The rotor of a forestry mulcher is a steel tube, 273 mm outside with a 14 mm wall, and this part closes each end and carries the shaft stub. The stub has a spigot 50 mm in diameter and 12 mm long, a flange 100 mm in diameter and 15 mm thick, and four M10 bolts, 30 mm long, on a 76 mm circle; balance weights later go on the outer face between radii of 80 and 118 mm. The rotor turns at 2,550 rpm and must balance to G 6.3, a tooth may hit stone with 20 kN, and the bearing's centre is 50 mm outside the stub's seat. With two to a rotor, 300 are needed a year.

G 6.3 at 267 rad/s allows the mass centre to lie only 6.3/267 = 0.024 mm off the axis. No welded disc stays that true. So the disc is laser-cut from S355 and welded into the tube, and only then are the 50.02 mm pilot and a flat seat for the flange cut, both ends in line.

The seat is 104 mm in diameter and 1 mm deep; outside it the face stays plain for the balance weights. The disc is 244.6 mm in diameter, which slips into the tube's 245 mm bore.

A 20 kN blow makes 1 kNm at the seat and pulls the two worst bolts with about 6 kN each. The disc is 20 mm thick, so the M10 threads hold over 15 mm, one and a half diameters, and the spigot is seated over its full length.

The model, in FreeCAD:

```python
"""Drum end."""

import math

import FreeCAD as App
import Part
from FreeCAD import Vector

WELD_GAP = 0.4  # on the diameter, between the disc and the tube's bore that it is welded in
SKIM = 1
DRUM_D = 273
DRUM_WALL = 14
DRUM_END_T = 20
DRUM_PILOT = 50
STUB_FLANGE = (100, 15)
STUB_CIRCLE = 76
DRUM_PILOT_BORE, DRUM_SEAT_D = DRUM_PILOT + 0.02, STUB_FLANGE[0] + 4


def ring(centre, circle, count, start=0):
    return [(centre[0] + circle / 2 * math.cos(a), centre[1] + circle / 2 * math.sin(a)) for a in (math.radians(start + 360 * k / count) for k in range(count))]


def washer(d, hole, t):
    return Part.makeCylinder(d / 2, t).cut(Part.makeCylinder(hole / 2, t))


STUB_RING = ring((0, 0), STUB_CIRCLE, 4, 45)


def make_drum_end(seat=SKIM):
    """The stub's seat and pilot are cut after welding, in line with the other end's and true to the drum."""
    end = washer(DRUM_D - 2 * DRUM_WALL - WELD_GAP, DRUM_PILOT_BORE, DRUM_END_T)
    end = end.cut([Part.makeCylinder(10 / 2, DRUM_END_T, Vector(x, y, 0)) for x, y in STUB_RING])
    if seat:
        end = end.cut(Part.makeCylinder(DRUM_SEAT_D / 2, seat, Vector(0, 0, DRUM_END_T - seat)))
    return end


result = make_drum_end()
Part.show(result)
```
